Background: a robot shows its state by an even line of light all round its base. An LED strip inside supplies it; this part brings the light out.

- The base's outline is a rounded square, 462 × 480 mm. The visible line follows it, about 5 mm high.
- Above is a lid whose lower edge, a land 3 mm wide, runs 1.9 to 4.9 mm inside the outline. The part hangs from this edge.
- Below, the top edge of a removable skirt lies 6.3 mm under the lid's edge and must slide in sideways without rubbing.
- The LED strip is 5 mm high and 2 mm thick, 3 W, and shines outward. Single LEDs must not show as dots.
- Inward, 40 mm from the outline is free.
- Quantity: 3,000 a year.

The part has to spread light and be the visible surface as well, so it is moulded in opal acrylic as one closed ring. A ring cut from sheet this large would waste the whole middle.

It is 24 mm wide and 5 mm high. The LED strip sits against the inner edge, and the light crosses that full width, through milky rims and web, before it leaves at the outer edge. That distance blurs the single LEDs.

A solid 5 × 24 mm section would cool slowly and sink, so the ring is cored from below. A 2.5 mm web stays on top, with a 2.5 mm rim at each edge, and both rims keep the full 5 mm height for light to enter and leave.

The flat top is glued to the lid's edge. With 0.1 mm of glue, 1.2 mm stays free above the skirt. Both edges have 0.6 degrees of draft. The ring shrinks onto the core that forms the groove, and with straight sides it would drag as it comes off. So the groove's sides have 1 degree, opening downward, which is 0.04 mm a side over their 2.5 mm height.

CAD program (CadQuery, mm):

```python
"""Light ring, the way up it hangs. z = 0 is its underside, 5.1 mm below the lid's edge."""

import math
import cadquery as cq

WALL, DRAFT, FLANK = 2.5, 3, 24  # WALL: web and rims; each half of the outline runs out in a flat flank, leaning 3 degrees, at the seam where the halves meet
BASE_HALF_W, BASE_HALF_L, BASE_FULL = 231, 240, (1.25, 0.56)  # fullness of the plan, along and across
RING_T = 5
RING_W = 24
LEAST_DRAFT, MOULD_DRAFT = 0.6, 1  # on the ring's edges, and on the groove's sides


def tan(degrees):
    return math.tan(math.radians(degrees))


def half_line(half_w, depth, full):
    """Points of the back half of a plan, from flank to flank: the ends, and the curve's poles between them."""
    x, reach = half_w - FLANK * tan(DRAFT), depth - FLANK
    poles = [(x, FLANK), (x - full[0] * reach * tan(DRAFT), FLANK + full[0] * reach), (full[1] * x, FLANK + (1.6 - full[0] / 2) * reach)]
    right = [(half_w, 0), *poles]
    left = [(-px, py) for px, py in right[::-1]]
    return right + left


def fuller(full, inset):
    """An inner outline has tighter corners, which keeps the wall even."""
    return full[0], full[1] + 0.004 * inset


def base_plan(inset, z=0):
    back = half_line(BASE_HALF_W - inset, BASE_HALF_L - inset, fuller(BASE_FULL, inset))
    front = [(-x, -y) for x, y in back]
    plan = cq.Workplane("XY", origin=(0, 0, z)).moveTo(*back[0])
    for half in (back, front):
        plan = plan.lineTo(*half[1]).bezier(half[1:-1]).lineTo(*half[-1])
    return plan.wire().val()


def loft(bottom, top):
    return cq.Workplane(obj=cq.Solid.makeLoft([bottom, top], True))


# it opens downward, so that the ring comes off its core
depth = RING_T - WALL
slope = depth * tan(MOULD_DRAFT)
groove = loft(base_plan(WALL), base_plan(WALL + slope, depth)).cut(
    loft(base_plan(RING_W - WALL), base_plan(RING_W - WALL - slope, depth))
)

lean = RING_T * tan(LEAST_DRAFT)
ring = (
    loft(base_plan(0), base_plan(lean, RING_T))
    .cut(loft(base_plan(RING_W), base_plan(RING_W - lean, RING_T)))
    .cut(groove)  # cored from below
)

result = ring
```
